Six air nozzles blow into an air shower's chamber from a panel that also shuts the clean plenum. It comes off from the chamber for each filter change. All positions are from the panel's middle, u across and v up.

- Room: u ±465, v ±528. Neighbouring panels stand 10 proud of the box; match them.
- M4 threads in the box: u ±450 at v ±509 and ±169.7, and u 0 at v ±509, each up to 1.4 out of place. Their screws have a shoulder 6 across and 10 long, under a head of 14.
- Nozzle dishes: u ±215, v 0 and ±320. Each is a cone, 135.9 across at your face, with a rim of 160 in front.
- Two stiffeners, 830 long and 54 wide, lie across your back at v ±160.
- Two hooks at u ±300, v 520.3 hold the top edge while the screws are out. Their noses are 40 wide, 1 thick, 4 off the box, and rise 5.
- A rubber seal 11 high, 28 in from your edge, wants 20% squeeze.

Plenum pressure is about 500 Pa. Wiped with isopropanol. 240 a year.

The plenum pushes this panel into the chamber with 500 Pa x 0.926 m x 1.044 m = 483 N, about 48 N for each of ten screws. Sheet of 304, 1.2 thick, carries that with the two stiffeners behind it. It is laser cut, folded on all four sides, and passivated after welding.

The edges are 10 deep, flush with the neighbours. Less the sheet, that leaves 8.8 for the seal of 11, the 20% it wants.

The six nozzle holes are 136.5. A dish's cone centres in one with 0.3 all round, and its 160 rim covers the cut edge by almost 12. Between the rows, about 65 of flat sheet remains on each side of a stiffener.

The screw holes are 9 round shoulders of 6, so the panel can shift 1.5 to meet threads that are 1.4 out. Two slots of 44 x 3 in the top edge take the hooks. At 1044 high, the panel has 6 above it, enough to lift over noses of 5.

The model, in CadQuery:

```python
"""Nozzle panel."""

import math
import cadquery as cq

DEPTH = 2000
THIN = 1.0
SKIN = 1.2
FIT = 0.2
FRAME_D = 70
BAY_Y = (DEPTH / 2 - FRAME_D) / 2
LOW_SEAM = 555  # the seam below this panel, up from the floor
HIGH_SEAM, SEAM_GAP, LIFT_GAP = 1605, 2, 6  # the gap over a panel lets it be lifted off its hooks
PANEL_W, PANEL_D, SCREW_IN = 2 * (BAY_Y - SEAM_GAP), 10, 13
NOZZLE_H = HIGH_SEAM - LOW_SEAM - LIFT_GAP
PANEL_HOLE = 9
SCREW_ROWS = 4
HOOK_PITCH = 600
HOOK_SLOT = (44, 3)
HOOK_OUT = 4
NOZZLE_COLUMNS, NOZZLE_ROWS = 430, 320
DISH_HOLE = 136.5
HANDS = (-1, 1)  # the two sides of the panel's middle


def holes(places, d, depth):
    return cq.Workplane("XY").pushPoints(places).circle(d / 2).extrude(depth)


def folded_edge(span, run, high, t):
    """An edge folded up at +x, with an inside radius of one thickness."""
    x, r = span / 2, 2 * t
    c = math.sqrt(0.5)
    return (
        cq.Workplane("XZ")
        .moveTo(x - 3 * t, 0)
        .lineTo(x - r, 0)
        .threePointArc((x - r + r * c, r - r * c), (x, r))
        .lineTo(x, high)
        .lineTo(x - t, high)
        .lineTo(x - t, r)
        .threePointArc((x - r + t * c, r - t * c), (x - r, t))
        .lineTo(x - 3 * t, t)
        .close()
        .extrude(run / 2 - t - FIT, both=True)
    )


def tray(length, width, depth, t):
    """A sheet on z = 0 with four edges folded up and its corners relieved."""
    piece = cq.Workplane("XY").box(length - 6 * t, width - 6 * t, t, centered=(True, True, False))
    reliefs = cq.Workplane("XY").rarray(length, width, 2, 2).box(6 * t, 6 * t, 6 * t)
    for k, (span, run) in enumerate([(length, width), (width, length)] * 2):
        edge = folded_edge(span, run, depth, t).rotate((0, 0, 0), (0, 0, 1), 90 * k)
        piece = piece.union(edge.cut(reliefs))
    return piece


def panel_screws(height):
    """Screws of a wall panel, from its middle: a column at each side, and one in the middle of top and bottom."""
    side, top, rows = PANEL_W / 2 - SCREW_IN, height / 2 - SCREW_IN, SCREW_ROWS
    return [(s * side, top * (2 * k / (rows - 1) - 1)) for s in HANDS for k in range(rows)] + [(0, -top), (0, top)]


NOZZLE_SPOTS = [(s * NOZZLE_COLUMNS / 2, k * NOZZLE_ROWS) for s in HANDS for k in (1, 0, -1)]


def wall_panel(height):
    hook_z = PANEL_D - HOOK_OUT - THIN - FIT + HOOK_SLOT[1] / 2
    hook_slots = (
        cq.Workplane("XZ", origin=(0, height / 2, hook_z))
        .pushPoints([(s * HOOK_PITCH / 2, 0) for s in HANDS])
        .slot2D(*HOOK_SLOT)
        .extrude(SKIN)
    )
    return (
        tray(PANEL_W, height, PANEL_D, SKIN)
        .cut(holes(panel_screws(height), PANEL_HOLE, SKIN))
        .cut(hook_slots)
    )


result = wall_panel(NOZZLE_H).cut(holes(NOZZLE_SPOTS, DISH_HOLE, SKIN))
```
